- What it does: covers the lower front and both sides of a bench analyser, and carries the roof, from which a 2.1 kg hood and its two gas springs (38 N each at most) hang.
- Coordinates: from the bench under the middle of the front; x right, y back, z up.
- Base below: 450 x 360 in plan, front corners cut by 45 x 45, top edge at z 50. Its painted inner rim rises to z 72 and touches the inside of the cover's front and slanted corners. A rubber strip on the chassis, z 168 to 184, touches the inside of the front's top edge.
- Hood: lower edge at z 173, rear edge at y 99; it must swing clear.
- Roof: top face at z 425, from y 101 to 360.
- Chassis sides at x ±223, with M4 threads at (y, z) = (65, 61), (160, 182), (246, 75), (246, 360), (344.5, 75), (344.5, 360). The cover is lowered over them.
- An M4 earth stud sits on the left side at y 175, z 235.
- Wiped with disinfectant; 150 a year.

The front, two slanted corners and two sides form one strip with four parallel 45° bends, so a single blank of 1.5 mm DC01 steel makes them all on a brake. The roof would need a bend across these, so it is a separate plate, welded along the top edges before powder coating.

With its outside at x ±225, the sheet's inner face is at 223.5. That leaves 0.5 mm a side for lowering it over the chassis. The twelve screw holes are 5 mm for M4, which takes up position errors between several chassis panels. At the front the base's rim leaves no room: two coats of about 0.08 mm push the cover some 0.2 mm forward, within the 0.5 mm that the holes allow.

The front stops at z 171 and the tall part of each side begins at y 101, so a 2 mm gap runs all round the hood. The earth stud has a 4.5 mm hole. Powder insulates, and a coated seat could leave the cover unearthed, so a 10 mm circle round this hole is masked on the inside before coating, by a note on the drawing. The stud's 8 mm washer then bears on bare steel, and the 1 mm rim left round it is touched up with paint once the nut is tight. Edges are broken by 0.3 mm on the flat blank.

CAD program (FreeCAD, mm):

```python
"""Shell."""

import math
import FreeCAD as App
import Part
from FreeCAD import Vector

HALF, CHAMFER, DEPTH = 225, 45, 360
FRONT = HALF - CHAMFER
PLINTH_Z, SEAM_Z, TOP_Z = 50, 172, 425
GAP = 1  # half the gap round the hood
SKIN = 1.5  # steel covers
EDGE_BREAK = 0.3  # brushed onto the cut edges of the large outer panels
HINGE_Y = 100
WALL_Y = 232
REAR_Y = DEPTH - SKIN
X, Z = Vector(1, 0, 0), Vector(0, 0, 1)
SIDES = (-1, 1)


def bore(shape, d, places, depth=10):
    return shape.cut([Part.makeCylinder(d / 2, depth, p, out * -1) for p, out in places])


def bent(r, height):
    """A block with the plan of the folded sheet, where its bends have radius r."""
    outer = 2 * SKIN
    back = outer * math.tan(math.radians(45 / 2))
    axes = ((FRONT - back, outer, -90), (HALF - outer, CHAMFER + back, -45))
    right = [
        (x + r * math.cos(math.radians(a)), y + r * math.sin(math.radians(a)))
        for x, y, start in axes
        for a in (start, start + 22.5, start + 45)
    ]
    right.append((HALF - outer + r, DEPTH))
    p = [Vector(x, y, PLINTH_Z) for x, y in mirrored(right)]
    edges = [
        Part.Arc(p[0], p[1], p[2]).toShape(),
        Part.makeLine(p[2], p[3]),
        Part.Arc(p[3], p[4], p[5]).toShape(),
        Part.makeLine(p[5], p[6]),
        Part.makeLine(p[6], p[7]),
        Part.makeLine(p[7], p[8]),
        Part.Arc(p[8], p[9], p[10]).toShape(),
        Part.makeLine(p[10], p[11]),
        Part.Arc(p[11], p[12], p[13]).toShape(),
        Part.makeLine(p[13], p[0]),
    ]
    return Part.Face(Part.Wire(edges)).extrude(Z * height)


def break_edges(shape, t, size):
    """Breaks the cut edges on both sides of a housing panel. Screw holes and weld seams stay square."""
    cut = []
    for e in shape.Edges:
        c = e.CenterOfMass
        on_end = (
            min(abs(c.z - PLINTH_Z), abs(c.z - (SEAM_Z - GAP))) < 0.01
            or min(abs(c.y - (HINGE_Y + GAP)), abs(c.y - DEPTH)) < 0.01
        )
        if on_end and abs(e.Length - t) > 0.01:
            cut.append(e)
    return shape.makeChamfer(size, cut)


def mirrored(outline):
    """An outline's right half, and its left half after it."""
    return outline + [(-x, *rest) for x, *rest in outline[::-1]]


SHELL_SCREWS = [
    (Vector(s * HALF, y, z), X * s)
    for y, z in ((65, 61), (160, 182), (WALL_Y + 14, 75), (WALL_Y + 14, 360), (REAR_Y - 14, 75), (REAR_Y - 14, 360))
    for s in SIDES
]
EARTH = (Vector(-HALF, 175, 235), X * -1)  # inside, a circle of 10 round it is masked before powder coating

# The sides stop short of the roof, with a vee left for welding
height = TOP_Z - SKIN - 0.05 - PLINTH_Z
shell = bent(2 * SKIN, height).cut(bent(SKIN, height))

# Room for the hood, above the front and ahead of the hinge
hood = Part.makeBox(2 * HALF, HINGE_Y + GAP, TOP_Z - SEAM_Z + GAP, Vector(-HALF, 0, SEAM_Z - GAP))
shell = shell.cut(hood).removeSplitter()

shell = bore(shell, 5, SHELL_SCREWS)
shell = bore(shell, 4.5, [EARTH])
shell = break_edges(shell, SKIN, EDGE_BREAK)

result = shell
Part.show(result)
```
